A pool cleaner's plastic body needs a weight to press its nose down. Please design that weight: at least 0.12 kg, 30,000 a year.

It lies in a cross bore of the body, 26.4 mm in diameter. Measure from the middle of the bore. Each end is closed by a hollow cap whose inside is a half sphere of 13.4 mm radius, centred 8 mm from the middle. The weight goes in from one side before the second cap is cemented on, and never comes out again.

It carries no load but its own. It should not shift by more than 1 mm along the bore, or it will rattle. The caps are sealed, but assume that some chlorinated water gets in over the years.

The room is small for 0.12 kg, so the shape has to use the hollow caps. A plain 26 mm cylinder would touch the caps at about 22.5 mm length and weigh only some 94 g.

The slug is therefore domed at both ends, with a radius of 13.1 mm against the caps' 13.4, and faced flat at 38 mm overall length. Its volume is 17.5 cm³, which in steel makes 138 g. The 26 mm diameter slides into the bore with 0.2 mm a side, and about 0.4 mm of axial play at each end keeps it within the 1 mm.

It is a round piece, so it is turned from free-cutting bar: domed and parted off, then faced and domed at the other end. Zinc plating protects it if water seeps past a cap.

CAD program (CadQuery, mm):

```python
"""Ballast. A steel slug, its ends shaped to the caps."""

import math
import cadquery as cq

RUN = 0.3  # running play, a side
BOSS_R = 16
BOSS_HALF = 8
BALLAST_D, BALLAST_L = 26, 38
CAP_WALL = 2.6
BALLAST_DOME_R = BOSS_R - CAP_WALL - RUN

radius, half, dome = BALLAST_D / 2, BALLAST_L / 2, BALLAST_DOME_R
rim = BOSS_HALF + math.sqrt(dome**2 - radius**2)
face = math.sqrt(dome**2 - (half - BOSS_HALF) ** 2)
mid = dome * math.sqrt(0.5)  # the dome at 45 degrees

ballast = (
    cq.Workplane("XZ")
    .moveTo(0, -half)
    .lineTo(face, -half)
    .threePointArc((mid, -BOSS_HALF - mid), (radius, -rim))
    .lineTo(radius, rim)
    .threePointArc((mid, BOSS_HALF + mid), (face, half))
    .lineTo(0, half)
    .close()
    .revolve(360, (0, 0, 0), (0, 1, 0))
)

result = ballast
```
